- This is the left lower side member of a robot's undercarriage. It joins two legs, a fixed axle, a gearbox and a battery shelf.
- Datum: mid-length (forward is plus), the underside, and the outer face.
- Legs: against the outer face, M5 at ±248.3, 12.7 up. Their end walls are 515.6 apart.
- Axle: 12 mm bar, square through the member at +56, 14.1 up. An upright M4 screw through the bar, 14 inside the outer face, must hold it.
- Gearbox: on the outer face, M4 at 0 and +112, 14.1 up.
- Shelf: its flange lies on the inside, M5 at -219 and -145, 12.7 up.
- Cross member: its seat is 3.2 up, M5 at +201, 14 inside the outer face.
- Loads: 30 N down at each leg; 83 N up at the axle; 6 N m from the gearbox at stall.
- Five a year, all sizes in mm.

Nearly everything bolts to an upright face, while the axle screw and the cross member need a level one. A 25.4 x 25.4 x 3.2 mm angle in 6063-T6 gives both: the web stands outside, and the flat points inward at the bottom. It is sawn to 515.6 mm, so its ends meet the legs' end walls.

The worst section is at the axle, where a 12.1 mm hole takes half the web's height. The front leg bends it there by 30 N x 192 mm = 5.8 N m, about 19 MPa, with 5 mm of web left above the hole. The gearbox's 6 N m arrives as 54 N at each of two 4.5 mm holes, 112 mm apart. At stall in reverse the front one presses down and adds 54 N x 56 mm = 3.0 N m at the axle: 8.8 N m in all, about 28 MPa, where 6063-T6 yields at 170 MPa.

Under the axle, a 7.1 mm hole in the flat takes a self-clinching M4 standoff, so the axle screw goes in from above and needs no nut. The level holes lie 14 mm from the heel, the M5 holes of the web 12.7 mm. One drilling jig sets them all, which keeps the axle square.

The model, in CadQuery:

```python
"""Left sill.

x runs to the rear from mid-length, so the brief's plus is minus here; the outer face is y = 0, the underside z = 0.
The sizes and the table also serve the robot's other angles (rails, posts, legs); only the left sill is built.
"""

import cadquery as cq

ANGLE, WALL = 25.4, 3.2  # stock angle, 1 x 1 x 1/8 inch
GAUGE = ANGLE / 2  # hole line, from the heel
SHORT_RAIL, CAGE_L = 304.8, 457.2  # 12 and 18 inch
LONG_RAIL = 452  # its ends pass the nuts of the cross rails
BASE_Z = 310
SIDE_X = SHORT_RAIL / 2 + WALL
END_Y = CAGE_L / 2 + 2 * WALL
CORNER = SIDE_X - GAUGE  # corner screws, from the middle of a face
SIDE_GAUGE = 19  # side screws stand further in, so that the screws of a corner miss each other
SIDE_SCREW_Y = END_Y - SIDE_GAUGE
FLAT_GAUGE = 14  # hole line that leaves a nut room inside the angle
FLAT_Y = END_Y - WALL - FLAT_GAUGE
CLEAR = {2.2: 2.7, 2.9: 3.4, 3: 3.4, 4: 4.5, 5: 5.5, 6: 6.6}  # clearance holes
CLINCH_HOLE = 6.4
SPARE_HOLE, RAIL_HOLE = 5, 7
DECK_SCREW_X = 76
FLOOR_SCREW = (SHORT_RAIL / 2 - FLAT_GAUGE, 150)
LEG_X, LEG_Y = 88, 261
SILL_Z = 84.9
LEG_L = BASE_Z - WALL - SILL_Z
SILL_X = LEG_X - WALL
SILL_FLAT_X = SILL_X - FLAT_GAUGE
BEARER_X = LEG_X + WALL
JOINT_Y = LEG_Y - GAUGE
LEG_SPARE_DOWN = 11
CROSS_Y, CROSS_L = 215, 162
SHELF_SCREWS_Y = (-219, -145)
LIP_L, LIP_SCREW_X = 111, 20
WHEEL_D = 198
AXLE_Y, AXLE_Z = 56, WHEEL_D / 2
AXLE_HOLE = 12.1
AXLE_SPACER_D = 7.1
MOUNT_SCREW = 56
ITX_AT = (29, -205)
ITX_HOLES = [(-10.16, 163.65), (-33.02, 6.17), (-165.1, 163.65), (-165.1, 6.17)]  # Mini-ITX pattern
ITX_SCREWS = [(ITX_AT[0] + x, ITX_AT[1] + y) for x, y in ITX_HOLES]
BRACKET_AT = (-35, 194)
BRACKET_FEET = (18, 28)
MOUSE_BOLT_X, MOUSE_BOLT_Z = 40, SILL_Z + WALL + 17
BOTH = (-1, 1)


def sill_holes(side):
    flat = [(side * AXLE_Y, FLAT_GAUGE, AXLE_SPACER_D), (side * (CROSS_Y - FLAT_GAUGE), FLAT_GAUGE, CLEAR[5])]
    web = [(side * y, GAUGE, CLEAR[5]) for y in (-JOINT_Y, *SHELF_SCREWS_Y, JOINT_Y)]
    web += [(side * (AXLE_Y + s * MOUNT_SCREW), AXLE_Z - SILL_Z, CLEAR[4]) for s in BOTH] + [(side * AXLE_Y, AXLE_Z - SILL_Z, AXLE_HOLE)]
    return 2 * (LEG_Y - WALL), flat, web


def leg_holes(up):
    top = LEG_L / 2
    return LEG_L, [(up * (top - LEG_SPARE_DOWN), GAUGE, SPARE_HOLE)], [(up * (top + WALL - GAUGE), GAUGE, CLEAR[6]), (up * (GAUGE - top), GAUGE, CLEAR[5])]


def pair(along, gauge, d):
    return [(s * along, gauge, d) for s in BOTH]


HEAD_ROOM = [(-y, x + SHORT_RAIL / 2, RAIL_HOLE) for x, y in ITX_SCREWS[2:]]  # for two screw heads under the floor
BRACKET_HOLES = [(BRACKET_AT[0], BRACKET_AT[1] + y) for y in BRACKET_FEET]
BRACKET_SEAT = [(-x, END_Y - WALL - y, CLEAR[3]) for x, y in BRACKET_HOLES]  # spare in the rear rail
ANGLES = {
    "post": (SHORT_RAIL, pair(CORNER, GAUGE, CLEAR[5]), pair(CORNER, SIDE_GAUGE, CLEAR[5])),
    "upper cross rail": (SHORT_RAIL, pair(DECK_SCREW_X, FLAT_GAUGE, CLEAR[4]), pair(CORNER, GAUGE, CLINCH_HOLE) + [(0, GAUGE, RAIL_HOLE)]),
    "lower cross rail": (SHORT_RAIL, pair(BEARER_X - FLAT_GAUGE, FLAT_GAUGE, CLEAR[5]) + BRACKET_SEAT, pair(CORNER, GAUGE, CLINCH_HOLE)),
    "upper long rail": (LONG_RAIL, [], pair(SIDE_SCREW_Y, GAUGE - WALL, CLINCH_HOLE)),
    "lower long rail": (LONG_RAIL, pair(FLOOR_SCREW[1], FLAT_GAUGE, CLEAR[4]) + HEAD_ROOM, pair(SIDE_SCREW_Y, GAUGE - WALL, CLINCH_HOLE)),
    "bearer": (2 * LEG_Y, pair(FLAT_Y, FLAT_GAUGE, CLEAR[5]) + pair(JOINT_Y, FLAT_GAUGE, SPARE_HOLE), pair(JOINT_Y, GAUGE, CLEAR[6])),
    "left leg": leg_holes(1),
    "right leg": leg_holes(-1),
    "left sill": sill_holes(-1),
    "right sill": sill_holes(1),
    "cross member": (CROSS_L, pair(SILL_FLAT_X, FLAT_GAUGE, CLEAR[5]), pair(MOUSE_BOLT_X, MOUSE_BOLT_Z - SILL_Z - WALL, 3)),
    "battery lip": (LIP_L, pair(LIP_SCREW_X, FLAT_GAUGE, CLEAR[4]), []),
}
name = "left sill"

length, flat, web = ANGLES[name]
part = (
    cq.Workplane("YZ", origin=(-length / 2, 0, 0))
    .polyline([(0, 0), (ANGLE, 0), (ANGLE, WALL), (WALL, WALL), (WALL, ANGLE), (0, ANGLE)])
    .close()
    .extrude(length)
)
for along, gauge, d in flat:
    part = part.cut(cq.Workplane("XY").moveTo(along, gauge).circle(d / 2).extrude(WALL))
for along, gauge, d in web:
    part = part.cut(cq.Workplane("XZ").moveTo(along, gauge).circle(d / 2).extrude(-WALL))

result = part
```
